In each of a robot's two foot drives, an idle shaft carries three cams that the feet turn at up to 416 rpm. From the middle of the cam stack, which is 14.8 mm long, an inner bush of 3.03 mm bore spans 7.65 to 12.65 toward the robot's centre, in a post that ends at 13. An outer bush of 4.05 mm bore spans 7.65 to 11.65 the other way. The cams have D-shaped bores, 4.05 mm round with the flat 1.525 mm from the axis, and must stay in phase. Cams and feet are already in place when the shaft is pushed through from outside, and it must then stay put. It carries about 3 N in walking, and knocks in a fight. Four are made a year.

The shaft has to pass through the cams' D bores before it reaches the inner bush. Its first 11.5 mm is therefore turned to 2.97 mm: with a radius of 1.485 mm it clears the bores' flats at 1.525.

The rest is 4 mm stainless 303 rod, which turns well and does not rust. A flat, 3.5 mm across to the far side, is milled under the cams only. It ends at the stack's outer face, and the full round beyond it runs in the outer bush. The step behind the 2.97 mm end stops the shaft going further in: it meets the inner bush after 0.15 mm, when the cams, which the flat's end pushes along, still have 0.1 mm to go.

A groove of 2.3 mm diameter, just beyond the inner post, takes an E-clip that stops it coming out. One clip and one step hold both directions, and the shaft comes out again for repair.

It is 38 mm long, with 0.4 mm chamfers at both ends.

CAD program (CadQuery, mm):

```python
"""Second shaft, the idle one. z runs outward from its inner end; the middle of the cam stack is at z = 19."""

import cadquery as cq

LEAD_IN = 0.4
SLOT_W = 16
POST_T = 5
LOBES = (270, 150, 30)  # one for each cam; only their number counts here
CAM_T = 4.4
CAM_GAP = 0.8
CAM_PITCH = CAM_T + CAM_GAP
CAM_STACK = len(LOBES) * CAM_PITCH - CAM_GAP
SHAFT_D, SHAFT_FLAT = 4, 0.5
SHAFT_L = 38
SHAFT_FLAT_L = (SHAFT_L + CAM_STACK) / 2  # ends in a shoulder at the outer cam
JOURNAL_D, JOURNAL_L = 2.97, 11.5  # the second shaft's inner end: round, and thin enough to pass the cams' D bores
E_CLIP_BORE = 2.3
E_GROOVE_W = 0.7
E_GROOVE_AT = SHAFT_L / 2 - SLOT_W / 2 - POST_T - 0.3 - E_GROOVE_W  # from the shaft's inner end

flat = (
    cq.Workplane("XY", origin=(0, SHAFT_D - SHAFT_FLAT, 0))
    .box(SHAFT_D, SHAFT_D, SHAFT_FLAT_L, centered=(True, True, False))
)
groove = (
    cq.Workplane("XY", origin=(0, 0, E_GROOVE_AT))
    .circle(SHAFT_D)
    .circle(E_CLIP_BORE / 2)
    .extrude(E_GROOVE_W)
)

shaft = (
    cq.Workplane("XY")
    .circle(JOURNAL_D / 2)
    .extrude(JOURNAL_L)
    .faces(">Z")
    .workplane()
    .circle(SHAFT_D / 2)
    .extrude(SHAFT_L - JOURNAL_L)
    .faces("<Z or >Z")
    .edges()
    .chamfer(LEAD_IN)
    .cut(flat)
    .cut(groove)
)

result = shaft
```
